Inside a model helicopter's tail boom, a thin tube of 5.9 mm outside diameter carries 0.3 N m at 10,300 rpm. At each end it has to be joined to a steel stub that stays in its own bearing. The stub's end is 4.95 mm across and stops 2 mm short of the tube. A 2 mm dowel, 8 mm long, stands across the stub 3.5 mm back from that end.

Boom and tube are sawn, so the joint must let the tube sit up to 1.5 mm nearer or farther while it still drives. The boom's end fitting leaves a 15.5 mm bore around the joint. Two per machine, 600 a year.

A joint that drives but slides needs a slot, and the dowel is already there to run in it. The coupling is a sleeve 17.5 mm long and 8 mm across, turned from 7075. The strong alloy suits it because the dowel bears on only 1.5 mm of wall at each side, with about 300 / (2 x 3.25) = 46 N.

The slot is 2.05 mm wide and 6 mm deep. With the dowel 3 mm in from the open end, the coupling can move nearly 2 mm either way with the whole pin still in the slot. A 5 mm bore guides it on the stub.

The other end is bored 5.95 mm, 9 mm deep, and bonded over the tube. That area of about 167 mm² sees 0.6 MPa. Reaming and boring in one chucking keeps tube and stub in line, which matters at this speed.

The part in CadQuery (millimetres):

```python
"""Drive coupling. Bonded on each end of the drive tube. It slides on the stub by 2 mm either way, which takes up the sawn lengths of boom and tube"""

import cadquery as cq

TUBE_BEARING = (6, 10, 3)
DOWEL = (2, 8)
PLAY = 0.05
LEAD_IN = 0.3
GLUE_LINE = 0.05  # epoxy between the drive tube, which is left as drawn, and its bearings
TUBE_D = TUBE_BEARING[0] - 2 * GLUE_LINE
TUBE_START = 29
COUPLING_D, COUPLING_BORE, COUPLING_ENDS, COUPLING_SLOT = 8, 5, (20.5, 38), 6

length = COUPLING_ENDS[1] - COUPLING_ENDS[0]
slot = cq.Workplane("XY").box(
    2 * COUPLING_D, DOWEL[0] + PLAY, COUPLING_SLOT, centered=(True, True, False)
)
coupling = (
    cq.Workplane("XY")
    .circle(COUPLING_D / 2)
    .circle(COUPLING_BORE / 2)
    .extrude(length)
    .faces(">Z")
    .workplane()
    .hole(TUBE_D + PLAY, COUPLING_ENDS[1] - TUBE_START)
    .faces("<Z")
    .edges(cq.selectors.RadiusNthSelector(0))
    .chamfer(LEAD_IN)
    .faces(">Z")
    .edges(cq.selectors.RadiusNthSelector(0))
    .chamfer(LEAD_IN)
    .cut(slot)
)

result = coupling
```
